A welded steel frame that edges a robot's covers has to be bolted to the hull. Its 20 mm cross tube runs at right angles to a vertical hull plate, which offers two M6 bolts 59.6 mm behind the tube's axis, 24 and 69 mm below it. A deck plate lies 1 mm above the level of that axis and ends 29 mm behind it. The bracket takes the covers' weight and knocks, but no driving loads; the frame comes out of welding a millimetre or so off, and shims make up the gap to the plate. Flange bolts with 14.2 mm heads are used, and 160 brackets a year.

The bracket has to link a tube to a wall that stands square to it, so a flat plate lying against the wall is enough, with no bend. I cut it from 6 mm S235, which welds to the frame.

One corner is hollowed to the tube's 10 mm radius. The plate then seats against the lower rear of the tube, which sets its height and distance for welding and gives a curved seam instead of a point contact. It can still turn about the tube and slide along it, and one degree would shift the lower hole by 1.6 mm, so the welding jig must hold the plate flat and pin it by its two holes. The top edge stays 3 mm under the deck plate.

From the tube the plate runs back to 12 mm beyond the bolts, about 72 mm long and 79 mm high overall. The lower front corner is cut off at a slant.

The welded frame won't match the drilled hull exactly, so the M6 bolts get 9 mm holes. Their 14.2 mm flanges still cover these. Shims take care of the third direction.

Laser cutting makes the whole part, holes included. It is coated with the frame.

CAD program (build123d, mm):

```python
"""Upper edging bracket.

Drawn in place: the plate's x and y are the robot's y (from its middle toward the tube) and z (up from the floor).
The tube's axis lies at (633.6, 859.0) in them.
"""

import math
from functools import cache
from build123d import *

PLATE, SKIN_PLATE = 12, 6
DECK_Z = 866
HULL_TOP = DECK_Z - SKIN_PLATE
BAY_Y = 580
BAY_WALL_Z = (600, 700, 790, 835)
SHEET = 3
NOSE_Y = 929
CREASE_Z = 783
SLOPE = 15
EDGING_D = 20
EDGING_TOP = [(470, 305), (470, 135)]  # x, distance up the slope
EDGING_NOSE = [(367, 690), (232, 626), (232, 385)]  # x, z
TAB_T = 6
FLANK_HOLE = 9
DOWN = (Align.CENTER, Align.CENTER, Align.MAX)


def sin(degrees):
    return math.sin(math.radians(degrees))


def cos(degrees):
    return math.cos(math.radians(degrees))


def tan(degrees):
    return math.tan(math.radians(degrees))


def aim(at, out, across=None):
    return Plane(at, x_dir=across, z_dir=out).location


def outline(points):
    """A sketch through (x, y) or (x, y, corner radius)."""
    if sum(a[0] * b[1] - b[0] * a[1] for a, b in zip(points, [*points[1:], points[0]])) < 0:
        points = points[::-1]
    with BuildSketch() as sketch:
        Polygon(*[p[:2] for p in points], align=None)
        for radius in {p[2] for p in points if len(p) > 2}:
            fillet([sketch.vertices().sort_by_distance((*p[:2], 0))[0] for p in points if p[2:] == (radius,)], radius)
    return sketch.sketch


def drill(points, d, depth, out=(0, 0, 1)):
    """Plain holes from points on a face whose normal is out."""
    with Locations(*[aim(p, out) for p in points]):
        Cylinder(d / 2, depth, align=DOWN, mode=Mode.SUBTRACT)


NOSE = Plane((0, NOSE_Y, 0), x_dir=(-1, 0, 0), z_dir=(0, 1, 0))  # sketch axes: -x, z
BONNET = Plane((0, NOSE_Y, CREASE_Z), x_dir=(-1, 0, 0), z_dir=(0, sin(SLOPE), cos(SLOPE)))  # sketch axes: -x, up the slope
EDGING_R = EDGING_D / 2
EDGING_CREASE = SHEET * tan((90 - SLOPE) / 2)  # the tube's axis lies in the panels' back faces
SLOPE_PATH = [(0, EDGING_TOP[0][1]), *EDGING_TOP, (EDGING_NOSE[0][0], EDGING_CREASE)]


def on_bonnet(x, s, depth=0):
    return BONNET.from_local_coords((-x, s, -depth))


def on_nose(x, z, depth=0):
    return NOSE.from_local_coords((-x, z, -depth))


EDGING_HALF = [*[on_bonnet(*p, SHEET) for p in SLOPE_PATH[1:]], *[on_nose(*p, SHEET) for p in EDGING_NOSE]]


@cache
def make_upper_edging_bracket():
    y, z = BAY_Y - PLATE / 2, BAY_WALL_Z[2:]
    tube = EDGING_HALF[0]
    with BuildPart() as part:
        with BuildSketch():
            add(outline([(y - 12, z[0] - 12, 5), (y + 14, z[0] - 12, 5), (tube.Y, z[1] - 5), (tube.Y, HULL_TOP - 3), (y - 12, HULL_TOP - 3, 5)]))
            with Locations((tube.Y, tube.Z)):
                Circle(EDGING_R, mode=Mode.SUBTRACT)
        extrude(amount=TAB_T)
        drill([(y, h, TAB_T) for h in z], FLANK_HOLE, TAB_T)
    return part.part


result = make_upper_edging_bracket()
```
